The two corner posts of a sauna's glass front tie the glazing to the side walls. Design one that serves on both sides; we make 600 a year.

Heights are from the foot, depths from the front face, and widths from the face toward the glass. The cabin is 1900 mm high. The outside corner lies 100 mm from the glass-side face, and the side wall's boards butt against the post's back at 56 mm depth. The wall's frame, 20 mm thick, continues 44 mm into the post, with its outer face at 82 mm width. M6 studs from hand knobs on the outside pull on that frame at 37 mm depth and at heights of 120, 950 and 1780 mm.

A fixed 8 mm pane sits in a rubber channel 12 x 12 mm, centred at 28 mm depth. Top and bottom rails have tenons 52 x 18 x 30 mm, centred 47.5 mm from each end at the same depth. A door on the pane pushes or pulls with up to 160 N at hinge height. One face sees sauna heat, the other a bathroom.

A post in full view, touched by hands and warmed on one side, suits solid cedar: 100 x 56 x 1900 mm, with rounded edges. The moulder runs both long grooves in the same pass as the outline.

The groove for the wall's frame is 20.8 mm wide and 45 mm deep. All 0.8 mm of play lies on the inner side, so the knobs pull the frame straight against the 18 mm outer cheek instead of bending it. In front of the groove 11 mm of wood remains. The glazing groove is 12 x 12 mm, and 49 mm of solid wood separates the two, ample for 160 N.

Mortises are routed 62 mm long with 5 mm corner radii, which leaves exactly 52 mm of straight side for a square tenon. They are 31 mm deep, so the shoulder closes before the tenon bottoms. The 8 mm knob holes give the M6 studs room to find their threads. Everything is symmetrical about mid-height, so one piece turned over fits either side.

The model, in FreeCAD:

```python
"""Front post. The origin is its centre: x runs along its height, y points away from the glass and z to its back."""

import FreeCAD as App
import Part
from FreeCAD import Vector

WIDTH = 1200
HEIGHT = 1900
POST_W, POST_D, FRONT_RAIL = 100, 56, 95
BOARD_T, CORE = 12, 20  # boards on both faces of a frame
WALL = CORE + 2 * BOARD_T
INSIDE = 550  # half the inside width
WALL_X = INSIDE + WALL / 2
FIT = 0.2
PLAY = 0.8
EASE = 3  # the post's long edges are rounded 1 mm less
FRONT_TONGUE = 44
KNOB_Y, KNOB_Z = 37, [-830, 0, 830]
KNOB_HOLE = 8
GLASS_Y = POST_D / 2
CHANNEL = 12
TENON = (30, 52, 18)


def centred_box(length, width, height, centre):
    corner = centre - Vector(length, width, height) / 2
    return Part.makeBox(length, width, height, corner)


def edges_along(shape, axis):
    return [e for e in shape.Edges if abs(e.tangentAt(e.FirstParameter).dot(axis)) > 0.99]


middle = (WIDTH - POST_W) / 2

post = centred_box(HEIGHT, POST_W, POST_D, Vector(0, 0, 0))
post = post.makeFillet(EASE - 1, edges_along(post, Vector(1, 0, 0)))

# takes the side wall's stile
groove = centred_box(
    HEIGHT,
    CORE + PLAY,
    2 * (FRONT_TONGUE + 1),
    Vector(0, WALL_X - middle - PLAY / 2, POST_D / 2),
)
channel = centred_box(HEIGHT, 2 * CHANNEL, CHANNEL, Vector(0, -POST_W / 2, 0))

mortises = []
for s in (-1, 1):
    mortise = centred_box(
        TENON[1] + 10,
        TENON[0] + 1,
        TENON[2] + FIT,
        Vector(s * (HEIGHT - FRONT_RAIL) / 2, (TENON[0] + 1 - POST_W) / 2, 0),
    )
    mortises.append(mortise.makeFillet(5, edges_along(mortise, Vector(0, 1, 0))))

knob_holes = [
    Part.makeCylinder(
        KNOB_HOLE / 2, CORE, Vector(z, POST_W / 2, KNOB_Y - GLASS_Y), Vector(0, -1, 0)
    )
    for z in KNOB_Z
]

result = post
for tool in [groove, channel] + mortises + knob_holes:
    result = result.cut(tool)
result = result.removeSplitter()
Part.show(result)
```
